A toy robot's motor module needs a bracket on its face that holds a cross shaft for a pair of bevel gears. Pupils fit it by hand.

The cross shaft's axis is X, with its middle as datum; the motor's face is at Y = −25 and is 29.8 mm square. In that face are two 6.0 mm bores at X = ±10, 8.7 mm deep, with recesses of 7.2 × 0.8 mm; behind them is free room. The motor's shaft comes out at X = 0, 5.8 mm across. The pinion on it fills Y = −14.9 to −10.1, radius 8.1. The wheel, radius 13.1, and the parts beside it fill X = −9.9 to +9.9. The cross shaft is of acetal, 5.8 mm over its tips, and runs at 72 rpm.

The gears mesh at X = +7. At stall they push the shaft sideways, square to both X and Y, with 36 N, away from the motor with 7 N, and toward +X with 11 N. Neighbours stand at X = ±15. 40,000 a year.

It has to snap on and also serve as the bearing, so acetal does both without a bush. Acetal on acetal wears faster than on steel, but here it rubs at only 0.02 m/s. The fork is 29.8 mm wide and 9.8 mm high. Cheeks of about 4.8 mm leave 20.2 mm between them, which clears the gears by 0.2 mm a side. The shaft turns in plain 6.0 mm holes, and each cheek has a second hole 10 mm back. The base has a 6 mm bore for the motor's shaft, and four pockets thin it to an even web.

Two slit pins of 5.9 mm grow from the base. Their barbs stand 0.2 mm beyond the bore; I estimate 18 N each, well above the 7 N that parts the gears; with the 11 N along X, which the nearer cheek takes from the wheel's back, the worse pin is pulled with about 9 N.

The sideways 36 N acts 25 mm from the face and 7 mm off the middle, so the nearer cheek takes about 28 N of it, and its pin up to 700 N mm. If the face takes none of it and the base passes none across, slits of 8.5 mm would leave it to the legs at about 88 MPa, past acetal's yield of some 65 MPa. So the slits are only 6 mm long, and the pin's whole root takes the bending at under 50 MPa. The shorter legs are some three times as stiff, so that barbs of 0.2 mm hold nearly as well as 0.4 mm would on the long ones. A blocked drive must be tested. Injection moulding, with slides for the cheek holes and for the bores of base and pins.

CAD program (CadQuery, mm):

```python
"""Gear fork. The cross axle lies along X through the origin; the motor's face is at Y = -FORK_REACH."""

import math
import cadquery as cq

PITCH = 10
BEAM = 9.8
HALF = BEAM / 2
HOLE = 6
RECESS_D = 7.2
RECESS = 0.8
LEAD_IN = 0.3
RING_D, POCKET_L, POCKET_W, POCKET = 8.8, 4, 7.6, 2
DRAFT = 0.7
PIN_D = 5.9
PIN_BORE = 4
BARB_RAMP, BARB_LAND, PIN_SHORT = 0.53, 0.04, 0.2  # with the fork's barbs, the ramps stand at 27 degrees
SLIT_W, SLIT_L = 2.2, 6  # the slits end short of the pin's root, which takes the bending at stall
FORK_REACH = 25  # motor face to cross axle
FORK_BARB = 0.2  # the fork's own pins hold about 18 N each, against the 7 N that part the gears at stall
MOTOR_W = 29.8


def mouth():
    """The room under a face at Z = 0 where a pin goes in: the recess for its collar, and the lead-in."""
    return (
        cq.Workplane("XZ")
        .polyline([
            (0, 0),
            (RECESS_D / 2, 0),
            (RECESS_D / 2, -RECESS),
            (HOLE / 2 + LEAD_IN, -RECESS),
            (HOLE / 2, -RECESS - LEAD_IN),
            (0, -RECESS - LEAD_IN),
        ])
        .close()
        .revolve(360, (0, 0), (0, 1))
    )


def pocket_outline(workplane, inset=0):
    """The waisted pocket between two holes."""
    x, y = POCKET_L / 2 - inset, POCKET_W / 2 - inset
    ring = RING_D / 2 + inset
    waist = PITCH / 2 - ring
    corner = math.sqrt(ring**2 - (PITCH / 2 - x) ** 2)
    return (
        workplane.moveTo(x, y)
        .lineTo(x, corner)
        .threePointArc((waist, 0), (x, -corner))
        .lineTo(x, -y)
        .lineTo(-x, -y)
        .lineTo(-x, -corner)
        .threePointArc((-waist, 0), (-x, corner))
        .lineTo(-x, y)
        .close()
    )


def pocket_core(depth=POCKET):
    top = pocket_outline(cq.Workplane("XY"))
    return pocket_outline(top.workplane(offset=-depth), depth * math.tan(math.radians(1))).loft()


def beads(rise, depth, start, crest, land, end):
    """Two beads of the hole's own size, moved apart along X: bent in by the rise, a leg passes the hole."""
    bead = (
        cq.Workplane("XZ")
        .polyline([
            (0, start),
            (HOLE / 2 - depth, start),
            (HOLE / 2, crest),
            (HOLE / 2, crest + land),
            (HOLE / 2 - depth, end),
            (0, end),
        ])
        .close()
        .revolve(180, (0, 0), (0, 1))
        .rotate((0, 0, 0), (0, 0, 1), -90)
        .translate((rise, 0, 0))
    )
    return [bead, bead.rotate((0, 0, 0), (0, 0, 1), 180)]


def pin_end(d, beams, barb):
    """A slit tube along +Z that passes so many beams. Its barbs have a ramp each way, so that a hand pulls it out again."""
    tip = beams * PITCH - PIN_SHORT
    crest = tip - BARB_RAMP - BARB_LAND
    end = cq.Workplane("XY").circle(d / 2).extrude(tip).faces(">Z").edges().chamfer(0.1)
    for grip in beads(barb, barb + 0.07, crest - BARB_RAMP, crest, BARB_LAND, tip):
        end = end.union(grip)
    bore = cq.Workplane("XY").circle(PIN_BORE / 2).extrude(tip + 1)
    slit = (
        cq.Workplane("XZ", origin=(0, 0, tip))
        .slot2D(2 * SLIT_L, SLIT_W, 90)
        .extrude(HOLE, both=True)
    )
    return end.cut(bore).cut(slit)


def cheek_rooms(side):
    """The mouths of the two holes in a fork's cheek, and the pocket between them."""
    face = cq.Location(cq.Plane(origin=(side * MOTOR_W / 2, 0, 0), xDir=(0, -1, 0), normal=(side, 0, 0)))
    return [
        mouth().val().moved(face),
        mouth().val().moved(face * cq.Location((PITCH, 0, 0))),
        pocket_core().val().moved(face * cq.Location((PITCH / 2, 0, 0))),
    ]


base = -FORK_REACH + 0.1
fork = (
    cq.Workplane("YZ")
    .moveTo(0, HALF)
    .lineTo(base, HALF)
    .lineTo(base, -HALF)
    .lineTo(0, -HALF)
    .threePointArc((HALF, 0), (0, HALF))
    .close()
    .extrude(MOTOR_W / 2, both=True)
)

# the gap between the cheeks widens from the middle plane to both faces
gap = 2 * PITCH + 0.2
spread = 2 * HALF * math.tan(math.radians(DRAFT))
half_gap = (
    cq.Workplane("XY", origin=(0, base + BEAM + FORK_REACH / 2, 0))
    .rect(gap, FORK_REACH)
    .workplane(offset=HALF)
    .rect(gap + spread, FORK_REACH + spread)
    .loft()
)
fork = fork.cut(half_gap).cut(half_gap.mirror("XY"))

fork = fork.cut(
    cq.Workplane("XY")
    .pushPoints([(x, base + HALF, z) for x in (-9, 9) for z in (HALF - 1.5, 1.5 - HALF)])
    .box(8.4, 6.4, 3)
)
fork = fork.cut(
    cq.Workplane("YZ")
    .pushPoints([(0, 0), (-PITCH, 0)])
    .circle(HOLE / 2)
    .extrude(MOTOR_W / 2, both=True)
)
for room in cheek_rooms(-1) + cheek_rooms(1):
    fork = fork.cut(room)
fork = fork.cut(
    cq.Workplane("XZ", origin=(0, base + HALF, 0))
    .circle(HOLE / 2)
    .extrude((BEAM + 1) / 2, both=True)
)

pin = pin_end(PIN_D, 1, barb=FORK_BARB).rotate((0, 0, 0), (1, 0, 0), 90)
for x in (-PITCH, PITCH):
    fork = fork.union(pin.translate((x, base, 0)))

result = fork
```
